- Closes the end of a welded track bed, ties its two beams together and carries the end plate.
- Dimensions are from the centreline and the floor.
- Beams: 110 mm square tubes centred 193.1 mm to each side, from 80 to 190 mm high. Rails run on top, so nothing may rise above 190 mm.
- Between the tubes a 3 mm deck sheet, 276 mm wide with its underside at 145 mm, runs out over this part. Cables and a chain lie on it, and the way above must stay open.
- End plate: four M8 screws at 189 mm to each side, 80 and 165 mm high. They are driven from outside; the tubes are closed behind. They reach 10 mm in.
- The side covers' outer faces are 250 mm from the centreline; stay within them. The covers are cut away round this part, up to 191 mm high.
- A hand pump on the end plate is pulled with about 200 N.
- 80 needed yearly.

The four screws set the thickness. Nobody can hold a nut inside a closed tube, so the plate itself is tapped. At 12.7 mm it takes the full 10 mm of M8 screw.

The outline is a wide U. Each arm covers most of a tube's end, up to 190 mm, flush with its top. Below, the plate reaches down to 60 mm, 20 mm under the tubes, which leaves a ledge for the weld. The notch between the arms has its floor at 138 mm, so the deck passes 7 mm above it and the trough stays open. The bridge left under the notch is 78 mm deep and ties the beams together.

The arms are 250 mm out, level with the covers; below 90 mm the edge steps in to 232 mm. Corners are rounded to 5 mm.

S235 plate is cut by plasma and welded on. The threads are drilled and tapped from a jig afterwards, so welding cannot shift them. The lower two holes come out on the tube's bottom wall and its weld, so the drill runs on 5 mm into both to give the tap its lead.

CAD program (CadQuery, mm):

```python
"""End flange, drawn lying flat: x is from the bed's centreline, y is the height above the floor, z runs through the plate."""

import cadquery as cq

SHEET = 1.9
PLATE = 12.7

WIDTH = 500
BEAM, BEAM_TOP = 110, 190
BEAM_X = WIDTH / 2 - SHEET - BEAM / 2
TROUGH_X = BEAM_X - BEAM / 2
FLANGE_BOTTOM, FLANGE_STEP, FLANGE_WAIST, FLANGE_NOTCH, CORNER_R = 60, 90, 232, 138, 5
END_SCREW, END_SCREW_X, END_SCREW_Z = 8, 189, (80, 165)
END_FLANGE_EDGE = [(FLANGE_WAIST, FLANGE_BOTTOM), (FLANGE_WAIST, FLANGE_STEP), (WIDTH / 2, FLANGE_STEP), (WIDTH / 2, BEAM_TOP)]
END_FLANGE_HOLES = [(x, z) for x in (-END_SCREW_X, END_SCREW_X) for z in END_SCREW_Z]

half = [*END_FLANGE_EDGE, (TROUGH_X + 2, BEAM_TOP), (TROUGH_X + 2, FLANGE_NOTCH)]

result = (
    cq.Workplane("XY")
    .polyline([*half, *[(-x, z) for x, z in reversed(half)]])
    .close()
    .extrude(PLATE)
    .edges("|Z")
    .fillet(CORNER_R)
    .faces(">Z")
    .workplane(origin=(0, 0, 0))
    .pushPoints(END_FLANGE_HOLES)
    .hole(END_SCREW)
)
```
